This plate stands at each side of a video camera in a quadcopter's nose, carries it and guards the glass of its lens. Datum: the camera's tilt axis, x toward the tail, y up.

The camera weighs 6 g. It has M2 side threads on the axis and, when level, 6.5 mm above it. The pilot tilts it by hand from level to 45° up, and it must stop at both ends. Its glass is 9 mm across and reaches 10.1 mm ahead of the axis. Other cameras sit up to 12 mm further back.

A floor plate has its top face at y = −15.35, and a roof plate has its underside at y = 12.65 and its front edge at x = 0. Standoffs beside the camera hold them apart. Slots of 2.05 × 4.05 mm wait in the floor at x = 1.5 and 12.5, and in the roof at x = 12.5. The floor is 2.5 mm thick, the roof 2 mm. Expect nose-first crashes. We build 4,000 a year.

A flat part that plugs into slots needs no brackets, so I rout it from 2 mm woven carbon-fibre epoxy laminate. Phenolic laminate is too weak and brittle for nose-first crashes: it breaks in bending at about 120 MPa, woven carbon-fibre epoxy at about 600 MPa. Carbon dust harms the lungs and conducts, so the sheet is routed under water or with extraction, and the plates are washed. Three 4 mm tabs fit the slots. Relief holes of 1.6 mm at their roots let the edges seat fully. Between floor and roof the body is 28.04 mm high, 0.04 mm more than the gap, so closing the roof clamps it.

The pivot hole is 2.2 mm. It opens into a slot for cameras further back, through a neck only 1.3 mm wide, so an M2 screw can't slip out of place. Above it, an arc slot of 6.5 mm radius spans 45°. A screw in the camera's upper thread runs in it and stops the tilt at both ends. A second arc lies 9 mm further back.

The front edge bulges to about 12.4 mm ahead of the axis. The glass stays at least 0.5 mm inside the plates' front outline over the whole tilt, so a flat obstacle can't reach it.

CAD program (CadQuery, mm):

```python
"""Camera plate, of woven carbon-fibre epoxy laminate. Lies in XY, with the pivot at the origin and the tail toward +x."""

import math

import cadquery as cq

HEAD_H = 1.65  # the craft lands on its M3 button heads
BOTTOM_T, ARM_T, MIDDLE_T, TOP_T, SIDE_T = 2, 5, 2.5, 2, 2
POST_H = 28
Z_BOTTOM = HEAD_H
Z_ARM = Z_BOTTOM + BOTTOM_T
Z_MIDDLE = Z_ARM + ARM_T
Z_DECK = Z_MIDDLE + MIDDLE_T
Z_TOP = Z_DECK + POST_H
M2_CLEAR = 2.2
TAB_Y = -64
TAB_W = 4
FOOT_TAB_Y = (-75, TAB_Y)
PIVOT_Y = -76.5
PIVOT_Z = 26.5
SIDE_TOP = Z_TOP + 0.04  # the camera plates stand proud of the standoffs, so that the nose screws clamp them
SIDE_EDGE = [(-81.5, Z_DECK, 1), (-89.5, 25.5, 4), (-80, 42.5, 3), (-76.8, 42.5, 0.8), (-76.8, SIDE_TOP, 0), (-55.5, SIDE_TOP, 1), (-60, 25.5, 8), (-55.5, Z_DECK, 1)]
PIVOT_SLOT, ARC_R, ARC_SPAN, SPARE_HOLE, SIDE_RELIEF_D = 12, 6.5, (45, 45), (-74, 18.5), 1.6
PIVOT_NECK = 1.8  # the pivot hole breaks into the slot, and the neck between them locates the screw


def rounded(corners, thickness):
    """A plate through (x, y, radius) corners."""
    body = cq.Workplane("XY").polyline([c[:2] for c in corners]).close().extrude(thickness)
    for x, y, r in corners:
        if r:
            body = body.edges(cq.selectors.NearestToPointSelector((x, y, thickness / 2))).fillet(r)
    return body


def side_reliefs():
    """Relief holes at the roots of the camera plate's tabs, and at its horn."""
    roots = [(y + s * (TAB_W + SIDE_RELIEF_D) / 2, z) for y, z in [(TAB_Y, SIDE_TOP)] + [(y, Z_DECK) for y in FOOT_TAB_Y] for s in (1, -1)]
    return [(y - PIVOT_Y, z - PIVOT_Z) for y, z in roots + [(SIDE_EDGE[4][0] + SIDE_RELIEF_D / 2, SIDE_TOP)]]


def arc_slot():
    """A round-ended slot along an arc about the origin."""
    def polar(r, angle):
        return r * math.cos(math.radians(angle)), r * math.sin(math.radians(angle))

    start, end = ARC_SPAN[0], sum(ARC_SPAN)
    inner, outer = ARC_R - M2_CLEAR / 2, ARC_R + M2_CLEAR / 2
    return (
        cq.Workplane("XY")
        .moveTo(*polar(outer, start))
        .threePointArc(polar(outer, (start + end) / 2), polar(outer, end))
        .tangentArcPoint(polar(inner, end), relative=False)
        .tangentArcPoint(polar(inner, start), relative=False)
        .tangentArcPoint(polar(outer, start), relative=False)
        .close()
        .extrude(SIDE_T)
    )


tabs = (
    cq.Workplane("XY")
    .pushPoints([(TAB_Y, Z_TOP)] + [(y, Z_DECK) for y in FOOT_TAB_Y])
    .rect(TAB_W, 2 * TOP_T)
    .extrude(SIDE_T)
)
plate = rounded(SIDE_EDGE, SIDE_T).union(tabs).translate((-PIVOT_Y, -PIVOT_Z, 0))

plate = plate.cut(cq.Workplane("XY").pushPoints(side_reliefs()).circle(SIDE_RELIEF_D / 2).extrude(SIDE_T))
plate = plate.cut(
    cq.Workplane("XY")
    .center((PIVOT_SLOT + PIVOT_NECK) / 2, 0)
    .slot2D(PIVOT_SLOT - PIVOT_NECK + M2_CLEAR, M2_CLEAR)
    .extrude(SIDE_T)
)
for x in (0, PIVOT_SLOT - 3):
    plate = plate.cut(arc_slot().translate((x, 0, 0)))
plate = plate.cut(
    cq.Workplane("XY")
    .pushPoints([(0, 0), (SPARE_HOLE[0] - PIVOT_Y, SPARE_HOLE[1] - PIVOT_Z)])
    .circle(M2_CLEAR / 2)
    .extrude(SIDE_T)
)

result = plate
```
